- Datum: a fixed 2 mm steel pin, z along it.
- Job: last pinion of a toy robot's arm drive. It must also slip when a child forces the arms or the toy falls, then drive again by itself.
- Driven by a notched nylon ring on the same pin: 18 notches, crests at radius 6.2 mm, floors at 6.6 mm, flanks 60° and 15°, from a floor at z 1.4 to an open face at z 3.9.
- Drives a nylon gear: 38 teeth, module 0.5, 20°, shift −0.3, axis 12 mm away, z 4.4 to 8.4.
- A housing boss faces it at z 8.7.
- Slip wanted at about 0.053 N m here, in both directions; 330 rpm; greased.
- 60,000 a year.

Springs, hub and teeth can be one piece if the material flexes again and again, so I mould it in acetal, which also runs well against nylon.

Three curved pawls, 1.2 mm thick and 2.4 mm high, trail from spokes on a 6.4 mm hub. Their noses copy the notch and lie in it unstressed, so the plastic does not creep while the toy is stored. Each arm is about 6.3 mm long. Pressed in 0.4 mm, it strains roughly 1.5 × 1.2 × 0.4 / 6.3² = 1.8%. Slip torque depends on friction and must be set on first parts.

The 12 mm centre distance leaves 10 teeth. A shift of +0.3 thickens their roots and keeps almost 1 mm of wall over the 2.1 mm bore. The teeth run from z 3.9 to 8.5 and cover the whole mating face. At slip they carry 0.053 / 0.0025 = 21 N.

The model, in CadQuery:

```python
"""Clutch pinion. The last pinion, with the three pawls by which the notched ring (the third gear) drives it."""

import math
import cadquery as cq

GAP = 0.1  # between mouldings that lie side by side
GEAR_PLAY = 0.1  # of the bore on the pin; the bore is moulded to 0.03
LEAD_IN = 0.4
MODULE, PRESSURE_ANGLE, SHIFT, BACKLASH = 0.5, 20, 0.3, 0.1
STAGES = [(10, 38), (13, 35), (10, 38)]  # teeth of pinion and wheel in each stage; the last is this pinion and the gear it drives
PIN_D = 2
THIRD_GEAR = (-1.1, 0.6, 1.4, 3.9)  # end of the hub, the wheel's back, the floor of its ring, the wheel's face
CLUTCH_HUB_D, CLUTCH_END = 6.4, 8.5
NOTCH_RADII = (6.2, 6.6)
NOTCH_FLANKS = (60, 15)
NOTCH_LAND = 0.2
PAWLS, PAWL_R, PAWL_T, PAWL_ARC, PAWL_SPOKE = 3, 5.2, 1.2, 70, 1.8


def tan(degrees):
    return math.tan(math.radians(degrees))


def polar(radius, degrees):
    return radius * math.cos(math.radians(degrees)), radius * math.sin(math.radians(degrees))


def about(middle, size):
    return middle - size / 2, middle + size / 2


def involute(angle):
    return math.tan(angle) - angle


def tooth_half_angle(teeth, shift, radius):
    """Half the angle that an involute tooth spans at that radius."""
    pressure, pitch = math.radians(PRESSURE_ANGLE), MODULE * teeth / 2
    thick = MODULE * (math.pi / 2 + 2 * shift * math.tan(pressure)) - BACKLASH / 2
    return thick / 2 / pitch + involute(pressure) - involute(math.acos(min(pitch * math.cos(pressure) / radius, 1)))


def spur(teeth, shift, start, end):
    """An involute pinion from start to end, with round roots and a tooth toward -Y."""
    pitch = MODULE * teeth / 2
    root, base, tip = pitch + MODULE * (shift - 1.25), polar(pitch, PRESSURE_ANGLE)[0], pitch + MODULE * (shift + 1)
    step = 360 / teeth

    def flank(middle, side, radius):
        return polar(radius, middle + side * math.degrees(tooth_half_angle(teeth, shift, radius)))

    gear = cq.Workplane("XY", origin=(0, 0, start)).moveTo(*flank(-90, -1, base))
    for k in range(teeth):
        middle = step * k - 90
        gear = (
            gear.threePointArc(flank(middle, -1, (base + tip) / 2), flank(middle, -1, tip))
            .lineTo(*flank(middle, 1, tip))
            .threePointArc(flank(middle, 1, (base + tip) / 2), flank(middle, 1, base))
            .threePointArc(polar(root, middle + step / 2), flank(middle + step, -1, base))
        )
    return gear.close().extrude(end - start)


def gear_bore(diameter, start, end):
    radius, lead = diameter / 2, LEAD_IN / 2
    return (
        cq.Workplane("XZ")
        .polyline([(0, start), (radius + lead, start), (radius, start + lead), (radius, end - lead), (radius + lead, end), (0, end)])
        .close()
        .revolve(360, (0, 0), (0, 1))
    )


def notch(angle):
    """The corners of one notch of the slip clutch, clockwise from the crest of its driving flank."""
    crest, floor = NOTCH_RADII
    steep, ramp = ((floor - crest) / tan(flank) for flank in NOTCH_FLANKS)
    runs = [(crest, 0), (floor, steep), (floor, steep + NOTCH_LAND), (crest, steep + NOTCH_LAND + ramp)]
    return [polar(radius, angle - math.degrees(run / floor)) for radius, run in runs]


def pawl(start, end):
    """A curved spring on a spoke. It trails from its root, and its nose lies unbent in the notch on X."""
    inner, outer = about(PAWL_R, PAWL_T)
    nose = notch(0)
    tip = math.degrees(math.atan2(nose[-1][1], nose[-1][0]))
    heel = PAWL_ARC + math.degrees(PAWL_SPOKE / PAWL_R)
    foot = CLUTCH_HUB_D / 2 - LEAD_IN
    profile = cq.Workplane("XY", origin=(0, 0, start)).moveTo(*polar(outer, -tip / 4))
    for point in (*nose, polar(inner, tip)):
        profile = profile.lineTo(*point)
    body = (
        profile.threePointArc(polar(inner, PAWL_ARC / 2), polar(inner, PAWL_ARC))
        .lineTo(*polar(foot, PAWL_ARC))
        .lineTo(*polar(foot, heel))
        .lineTo(*polar(outer, heel))
        .threePointArc(polar(outer, PAWL_ARC / 2), polar(outer, -tip / 4))
        .close()
        .extrude(end - start)
    )
    for corner in (polar(inner, PAWL_ARC), polar(outer, heel)):
        body = body.edges(cq.selectors.NearestToPointSelector((*corner, (start + end) / 2))).fillet(PAWL_T / 2)
    return body


def in_spoke_root(edge):
    middle = edge.Center()
    return math.hypot(middle.x, middle.y) < CLUTCH_HUB_D / 2 + GAP and abs(middle.y) > GAP


_, _, floor, end = THIRD_GEAR
spider = cq.Workplane("XY", origin=(0, 0, floor + GAP)).circle(CLUTCH_HUB_D / 2).extrude(end - floor - GAP)
spring = pawl(floor + GAP, end)
for k in range(PAWLS):
    spider = spider.union(spring.rotate((0, 0, 0), (0, 0, 1), 360 / PAWLS * k))
spider = spider.edges("|Z").filter(in_spoke_root).fillet(PAWL_T / 2)

hub = cq.Workplane("XY", origin=(0, 0, floor)).circle((CLUTCH_HUB_D - GAP) / 2).extrude(end - floor)
pinion = (
    spider.union(hub)
    .union(spur(STAGES[2][0], SHIFT, end, CLUTCH_END))
    .cut(gear_bore(PIN_D + GEAR_PLAY, floor, CLUTCH_END))
)

result = pinion
```
